A patrol robot's painted steel body has four upright corners that scrape kerbs, steps and low furniture at up to 1.5 m/s, outdoors and in rain. Each needs a guard that can be replaced; with four to a robot that is 480 a year. Measure from the corner where the outer faces of the flat side and end walls would meet, and from the guard's mid-height; each sheet stops 5.6 mm short of that corner, with a rubber seal behind the gap. The 2.28 mm side wall has four 7 mm holes, 16 and 48 mm from the corner and 26 mm above and below mid-height. A cover's hem lies 40 mm above mid-height and the body's underside 50 mm below. The cover stands 26 mm off the side wall and 13 mm off the end wall. A wheel turns 46 mm outside the side wall, and on the end wall a bumper starts 39 mm from the corner. The guard should end in line with the wheel arch's trim, 55.5 mm along the side. Left, right, front and rear corners mirror each other.

The guard has to give, shrug off weather and snap into four holes, so I mould it in EPDM. It is symmetrical about mid-height, so one mould serves all four corners.

It is 79 mm tall, which leaves 0.5 mm under the cover's hem. It stands 21 mm off the side wall and 10 mm off the end wall, with a 16 mm bevel between them that slides along an obstacle. Six grooves, 6.5 mm wide and 4 mm deep, leave ribs that take the scuffs. The cover above stands 5 mm further out at the side, 3 mm at the end and 6 mm at the bevel, so anything taller than its hem meets the cover first; the guard takes only what is lower.

The back is cored out 13 mm deep, which saves rubber and lets the side give. At least 4 mm stays behind the grooves, and the rubber round the barbs stays solid. Four barbs, 8.6 mm across at the catch, squeeze through the 7 mm holes and hold behind the sheet, so a torn guard pulls off without tools. They also strip out of the mould.

The model, in CadQuery:

```python
"""Ribbed corner. Symmetric about z = 0, so that one piece serves all four corners.

x and y run from the robot's middle, so the body's corner lies at (328, 180); z runs from the guard's mid-height.
The heights in the constants are above the ground, where mid-height is 147.
"""

import math
import cadquery as cq

BOTH = (-1, 1)


def corners(dx, dy, x=0, y=0):
    return [(x + i * dx, y + j * dy) for i in BOTH for j in BOTH]


HEM_Z = 187
ARCH_END = 281
TRIM_W = 8
TRIM_GAP = 0.5
CORNER_X, CORNER_Y, CORNER_Z, CORNER_BEVEL, CORNER_END_Y = 338, 201, 107, 16, 160
RIB_Z, RIB_PITCH, RIB_COUNT, RIB_GROOVE, RIB_DEEP, RIB_X = 119.5, 11, 6, 6.5, 4, 296
CORNER_BARBS, BARB_HOLE, CORNER_POCKET = corners(16, 26, 296, (CORNER_Z + HEM_Z) / 2), 7, (286, 306)
SHEET = 2.28
TUB_L = 328
TUB_W = 180


def beside(gap):
    """The open path of the ribs, at a distance inside the corner's outer face."""
    mitre = gap * math.tan(math.radians(22.5))
    return [
        (RIB_X, CORNER_Y - gap),
        (CORNER_X - CORNER_BEVEL - mitre, CORNER_Y - gap),
        (CORNER_X - gap, CORNER_Y - CORNER_BEVEL - mitre),
        (CORNER_X - gap, CORNER_END_Y + 10),
    ]


def barbed(hole, wall, deep, catch=0.4):
    """The outline of a round body that snaps in behind a wall."""
    return [(hole / 2 - 0.05, 0), (hole / 2 - 0.05, -wall - 0.1), (hole / 2 + catch, -wall - 0.1), (hole / 2 - 0.5, -wall - 4), (hole / 2 - 0.5, -deep)]


x0, middle = ARCH_END - TRIM_GAP - TRIM_W, (CORNER_Z + HEM_Z) / 2
face = [(x0, CORNER_Y), (CORNER_X - CORNER_BEVEL, CORNER_Y), (CORNER_X, CORNER_Y - CORNER_BEVEL), (CORNER_X, CORNER_END_Y)]
barb = (
    cq.Workplane("XY")
    .polyline([(0, 0), *barbed(BARB_HOLE, SHEET, 9, catch=0.8), (0, -9)])
    .close()
    .revolve(360, (0, 0, 0), (0, 1, 0))
)

corner = (
    cq.Workplane("XY")
    .polyline([*face, (TUB_L, CORNER_END_Y), (TUB_L, TUB_W), (x0, TUB_W)])
    .close()
    .extrude(HEM_Z - middle - TRIM_GAP, both=True)
)

groove = cq.Workplane("XY").polyline(beside(-1) + beside(RIB_DEEP)[::-1]).close().extrude(RIB_GROOVE / 2, both=True)
for k in range(RIB_COUNT):
    corner = corner.cut(groove.translate((0, 0, RIB_Z + k * RIB_PITCH - middle)))

y0, y1 = TUB_W - 3, CORNER_Y - RIB_DEEP - 4
for x0, x1, half in ((*CORNER_POCKET, HEM_Z - middle - 6), (x0 + 5, TUB_L - 10, 20)):  # cored out
    pocket = cq.Workplane("XY").box(x1 - x0, y1 - y0, 2 * half).edges("|Z").fillet(2)
    corner = corner.cut(pocket.translate(((x0 + x1) / 2, (y0 + y1) / 2, 0)))

for x, z in CORNER_BARBS:
    corner = corner.union(barb.translate((x, TUB_W, z - middle)))

result = corner
```
